- Two of these face each other on a copper tongue and grip a bus bar when a switch unit is pushed onto a live duct. Three pairs carry 30 A each; a fourth pair earths the unit.
- The tongue is 1.5 mm thick and 16 mm wide, with two 4.2 mm holes 12 mm apart, one above the other. It ends 8.5 mm below the lower hole.
- The bar is 6.35 mm thick. Pushed home, its near edge is 26 mm below the lower hole, or 18 mm at the earth pair.
- The pair must open by itself as it meets the bar, and hold its pressure for years.
- An insulator with 3.9 mm slots surrounds tongue and phase leaves between the two holes.
- Phases are 44.5 mm apart and need 25 mm of air.
- Faults reach 10 kA.
- 16,000 a year.

What matters here is lasting pressure on a bar 6.35 mm thick. A pair of leaves closes to about 3.2 mm when free, so the bar pushes each one out by about 1.55 mm. That bends the leaf away from the tongue, so it is held only from the edge of the lower rivet's head, 31 mm above the contact. Each leaf presses with about 110,000 × 16 × 1.55 / (4 × 31³) = 23 N. Its root then sees about 23 × 31 × 6 / 16 = 270 MPa. Soft copper would stay bent; spring-hard phosphor bronze returns.

The leaf is 1 mm thick and 16 mm wide, so a pair has 32 mm² and carries 0.9 A/mm². At 16,000 a year it earns a progressive die. It is tinned.

Below the tongue the leaf first bows outward, then comes in to a rounded contact 34.5 mm below the lower hole. The bow keeps it clear of the bar's edge, so it touches only at the contact, 8.5 mm past that edge on the phases. The tips flare to 11 mm apart to find the bar. Fault current runs the same way in both leaves and draws them together.

CAD program (CadQuery, mm):

```python
"""Stab leaf. z = 0 is 8 above the lower hole, x = 0 the middle of the tongue; the bar enters from below."""

from math import tan
import cadquery as cq

RIVET4_HOLE = 4.2
STAB_RIVET_ZS = (4, -8)
COPPER, STRAP, BRONZE = 1.5, 16, 1  # tongue's thickness, width of tongue and leaf, leaf's thickness


def bent(plane, points, t, radius, width):
    """A strip on the left of the line through the points, with this inside radius."""
    here, *corners = [cq.Vector(*p) for p in points]
    stations = [(here, (corners[0] - here).normalized())]  # ends of the straights, with their directions
    for corner, beyond in zip(corners, corners[1:]):
        into, out = stations[-1][1], (beyond - corner).normalized()
        setback = (radius + t * (into.cross(out).z > 0)) * tan(into.getAngle(out) / 2)
        stations += [(corner - into * setback, into), (corner + out * setback, out)]
    stations.append((corners[-1], stations[-1][1]))

    line = [p for p, _ in stations]
    left = [p + cq.Vector(-d.y, d.x) * t for p, d in stations]

    strip = cq.Workplane(plane).moveTo(line[0].x, line[0].y)
    for side in (line, left[::-1]):
        for i, p in enumerate(side):
            if i == 0:
                if side is not line:
                    strip = strip.lineTo(p.x, p.y)
            elif i % 2:
                strip = strip.lineTo(p.x, p.y)
            else:
                strip = strip.tangentArcPoint((p.x, p.y), relative=False)
    return strip.close().extrude(width / 2, both=True)


leaf = bent("XZ", [(COPPER / 2, 11), (COPPER / 2, -17), (4.6, -25), (1.5, -43), (5.5, -51)], BRONZE, 2, STRAP)
rivet_holes = (
    cq.Workplane("YZ")
    .pushPoints([(0, h) for h in STAB_RIVET_ZS])
    .circle(RIVET4_HOLE / 2)
    .extrude(10, both=True)
)

result = leaf.cut(rivet_holes)
```
